- Spacer that sets a guide wheel's axle closer to its track, to take out play. Each machine has three: 30,000 a year.
- Datum: the face of a 5 mm plate, on the axis of an 8.25 mm hole in it.
- The wheel's bearing begins 6 mm above that face. Its inner ring is 5 bore and 8.5 outside; its shield starts just outside the ring and is recessed by 0.3 mm.
- An M5 bolt passes through plate, spacer and bearing, and clamps them.
- The axle must move at least 0.5 mm either way from its middle position.
- It is set from the side with an open spanner while the bolt is slack; the tyre above is 24 mm across.
- Load: about 20 N across the axle, plus the bolt's clamping force. Indoors.

A bolt squeezes this piece every time it is set, and its walls are thin, so it is steel. Hexagon bar brings the spanner flats with it: 10 mm across flats, 5.5 mm high. The bar is turned in a collet, drilled off centre in a jig and nickel plated against rust.

An 8 mm boss enters the plate's hole by 2.5 mm, half its depth, and turns there with 0.25 mm of play. The 5.1 mm bore stands 0.6 mm off the boss's axis, which gives 0.6 mm of movement either way. The thinnest boss wall is 4 - 0.6 - 2.55 = 0.85 mm.

On top, a land of 7.8 mm, 0.5 mm high, keeps the hexagon away from the bearing. At its farthest it reaches 4.5 mm from the bolt's axis, just past the inner ring, but the recessed shield leaves 0.3 mm under it.

The part in CadQuery (millimetres):

```python
"""Eccentric."""

import math

import cadquery as cq

LOW_SPACER = 6
ECC_AF = 10
ECC_OFF = 0.6
ECC_BOSS_D = 8
ECC_BOSS_L = 2.5
ECC_LAND_D = 7.8
ECC_LAND_L = 0.5
ECC_BORE = 5.1

eccentric = (
    cq.Workplane("XY")
    .polygon(6, ECC_AF / math.cos(math.pi / 6))
    .extrude(LOW_SPACER - ECC_LAND_L)
    .faces(">Z")
    .workplane()
    .circle(ECC_LAND_D / 2)
    .extrude(ECC_LAND_L)  # bears on the inner ring only
    .faces("<Z")
    .workplane()
    .circle(ECC_BOSS_D / 2)
    .extrude(ECC_BOSS_L)
    .faces("<Z")
    .edges()
    .chamfer(0.3)
    .faces(">Z")
    .workplane()
    .center(ECC_OFF, 0)
    .hole(ECC_BORE)
)

result = eccentric
```
